Top end of a swinging landing leg, which turns on a steel pin between two fixed cheeks. 80 a year, four to an aircraft.

Datum: the pin's axis, square to the leg.

- Pin: 16 mm. Two flanged bronze bushes carry it, 20 mm outside, 20 mm long, with 28 mm flanges.
- Cheeks: inner faces 46.25 mm to either side of the leg's middle. Flanges are 7 mm thick on the legs that locate the skid and 4 mm on those that float; the same head serves both.
- Leg: aluminium tube, 76 mm outside, 4 mm wall, starting 52 mm below the pin, joined for good.
- The frame's nearest edge is 59 mm from the pin's axis, and the leg's top end swings past it.
- Pin load: up to 11 kN.
- The two pin bores of a finished gear must line up. Low mass.

The head is round like its tube, so it is turned from 6061-T6 bar and tumbled. It is cross-bored only after the whole gear, two legs on one skid, is welded, and both heads in one setting, because welding would pull finished bores out of line.

At 85 mm diameter it passes between the cheeks. It rises 36 mm above the pin, which keeps its chamfered corner within 55 mm of the axis, clear of the frame. Spot faces of 32 mm, 39 mm from the middle, seat the bush flanges. A 7 mm flange then leaves 0.25 mm to the cheek, and a 4 mm one 3.25 mm of float. The bushes see 11,000 / (2 x 16 x 20) = 17 MPa.

Below, a spigot of 67.7 mm goes 22 mm into the tube and centres it, and the step from 76 to 85 mm carries the weld. A 60 mm bore from below stops 12 mm short of the bush bore and saves 0.4 kg a leg.

The part in FreeCAD (millimetres):

```python
"""Leg head."""

import FreeCAD as App
import Part
from FreeCAD import Vector

X = Vector(1, 0, 0)
Z = Vector(0, 0, 1)
BOTH = (1, -1)
LEAD_IN = 0.5
SKID_D = 85
LEG_D = 76
LEG_WALL = 4
HEAD_UP, HEAD_DOWN, HEAD_SPIGOT, HEAD_FACE, HEAD_SPOT, HEAD_ROOM = 36, 52, 22, 39, 32, 60
BUSH_D = 20


def turned(profile):
    """Revolves a profile of (radius, height) about z."""
    points = [Vector(0, r, z) for r, z in profile]
    face = Part.Face(Part.makePolygon(points + points[:1]))
    return face.revolve(Vector(0, 0, 0), Z, 360)


def holes(shape, points, d, way, reach=12):
    """Holes along way, which reach so far to both sides of each point."""
    return shape.cut([Part.makeCylinder(d / 2, 2 * reach, p - way * reach, way) for p in points])


def lead_in(shape, point, way, d):
    """Chamfers the mouth of a bore in a face that looks along way."""
    return shape.cut(Part.makeCone(d / 2 + LEAD_IN, d / 2, LEAD_IN, point, way * -1))


HEAD_PROFILE = [
    (0, HEAD_UP),
    (SKID_D / 2 - 2, HEAD_UP),
    (SKID_D / 2, HEAD_UP - 2),
    (SKID_D / 2, -HEAD_DOWN),
    (LEG_D / 2 - LEG_WALL - 0.15, -HEAD_DOWN),
    (LEG_D / 2 - LEG_WALL - 0.15, 1 - HEAD_DOWN - HEAD_SPIGOT),
    (LEG_D / 2 - LEG_WALL - 1.15, -HEAD_DOWN - HEAD_SPIGOT),
    (HEAD_ROOM / 2, -HEAD_DOWN - HEAD_SPIGOT),
    (HEAD_ROOM / 2, -22),
    (0, -22),
]


def make_leg_head():
    head = turned(HEAD_PROFILE)
    head = holes(head, [Vector(s * (HEAD_FACE + 10), 0, 0) for s in BOTH], HEAD_SPOT, X, 10)
    head = holes(head, [Vector(0, 0, 0)], BUSH_D, X, SKID_D)
    for s in BOTH:
        head = lead_in(head, Vector(s * HEAD_FACE, 0, 0), X * s, BUSH_D)
    return head


result = make_leg_head()
Part.show(result)
```
